This part is the chamber in which a centrifuge rotor turns at 4000 rpm. It keeps spills off the electrics below and must catch a tube holder that breaks loose: 33 g at 29 m/s.

Heights are from its underside, which stands on four M4 brass pillars at (±26, ±62) mm; they also earth it. A 57 mm motor comes up through the middle and sways slightly; a rubber boot made for a 76 mm round opening closes the gap. The rotor is 194 mm across. Its lowest points pass at radius 91 to 96, 8.6 mm up, and can sink another 5 mm. The rim, at height 101, carries a rubber gasket and passes through a 216 mm opening in the housing.

Blood and ethanol will get on it. 4,000 a year.

The thrown holder brings 0.033 x 29² / 2 = 14 J, which calls for a tough wall without seams. Mild steel DC01, 0.8 mm thick, can dent and stretch without shattering; the containment still has to be proved by test.

One deep draw forms it. At 214 mm outside and 101 mm high the blank is about 354 mm across, a ratio of 1.66, which one draw can reach. The outside leaves 1 mm all round in the housing's opening, and the inside leaves 9 mm round the rotor.

The bottom corner has a 17 mm radius. It helps the draw, wipes clean easily, and still clears the rotor's lowest points.

The 76 mm opening and four 4.5 mm screw holes are pierced after drawing, so they stay round and in place. Powder coat protects the steel against blood and ethanol. The seats on the pillars are masked, because the earth path needs bare metal.

The part in build123d (millimetres):

```python
"""Bowl."""

from build123d import *

PLATE_T = 2
PLATE_Z = 17
PLATE_TOP = PLATE_Z + PLATE_T
PILLAR_GRID = (52, 124)
PILLAR_H = 35
BOWL_R, BOWL_T, BOWL_TOP = 107, 0.8, 155
BOWL_Z, BOWL_CORNER, BOWL_HOLE_R = PLATE_TOP + PILLAR_H, 17, 38
LOW = (Align.CENTER, Align.CENTER, Align.MIN)


def grid(dx, dy):
    return [(i * dx / 2, j * dy / 2) for i in (-1, 1) for j in (-1, 1)]


PILLARS = grid(*PILLAR_GRID)


def cup(inset, top):
    """The bowl's outside, or with its thickness as inset, its inside."""
    with BuildPart() as body:
        with Locations((0, 0, inset)):
            Cylinder(BOWL_R - inset, top - inset, align=LOW)
        fillet(body.edges().sort_by(Axis.Z)[0], BOWL_CORNER - inset)
    return body.part


with BuildPart() as bowl:
    add(cup(0, BOWL_TOP - BOWL_Z))
    add(cup(BOWL_T, BOWL_TOP - BOWL_Z), mode=Mode.SUBTRACT)
    Hole(BOWL_HOLE_R)
    with Locations(*PILLARS):
        Hole(2.25)

result = bowl.part
```
